Compressed air at 2 to 10 bar shifts a valve spool by 9 mm through one of these at each end; 100,000 are made a year. It fits on a 5 mm knurled spigot, 5.5 mm long, that stands on a 7 mm shoulder, and carries a bought U-cup seal of 16 × 10 × 2.55 mm in a plastic cylinder that narrows from 16.25 mm at its mouth to 15.9 at the floor. With the spool at the end of its travel, the cylinder's floor is 7.5 mm beyond the shoulder, and the part must end the stroke there under 200 N without ever being pulled off the spool.

Ending the stroke on the cylinder's floor settles the shape. An 8.4 mm hub reaches 7.5 mm from the shoulder, so the spool pushes the piston against the floor and the press fit never has to pull. Less the gate's well, the hub's end has 48 mm², and 200 N gives 4.1 MPa, easy for acetal.

The hole is 4.9 mm for the 5 mm knurl, and 0.3 mm deeper than the spigot, so that the shoulder seats first. The U-cup sits on a 10 mm root in a 3 mm groove. Its heel leans on the thicker wall, 1.5 mm, because air presses it that way; the front wall is 1 mm. Both rims are 15.4 mm across and clear the narrow end of the cylinder.

It's injection moulded, with two slides for the groove. The gate sits in a well 0.6 mm deep, so its stub can't touch the floor.

The part in CadQuery (millimetres):

```python
"""Piston."""

import cadquery as cq

STROKE = 9
SPIGOT_D = 5
END_GAP = 2.5
CYLINDER_L = 19
PISTON_D = 15.4
HUB_D = 8.4
CUP_ID = 10
CUP_GROOVE = 3
BACK_T = 1.5
FRONT_T = 1
PISTON_T, HUB_L = BACK_T + CUP_GROOVE + FRONT_T, CYLINDER_L - STROKE - END_GAP
TIGHT = 0.1
GATE_SUNK = 0.6
GATE_WELL = 3


def along_x(d, x0, x1):
    return cq.Workplane("YZ", origin=(x0, 0, 0)).circle(d / 2).extrude(x1 - x0)


result = (
    along_x(CUP_ID, 0, PISTON_T)
    .union(along_x(PISTON_D, 0, BACK_T))
    .union(along_x(PISTON_D, PISTON_T - FRONT_T, PISTON_T))
    .union(along_x(HUB_D, 0, HUB_L))
    .cut(along_x(SPIGOT_D - TIGHT, 0, PISTON_T + 0.3))
    .cut(along_x(GATE_WELL, HUB_L - GATE_SUNK, HUB_L))  # a well for the gate
)
```
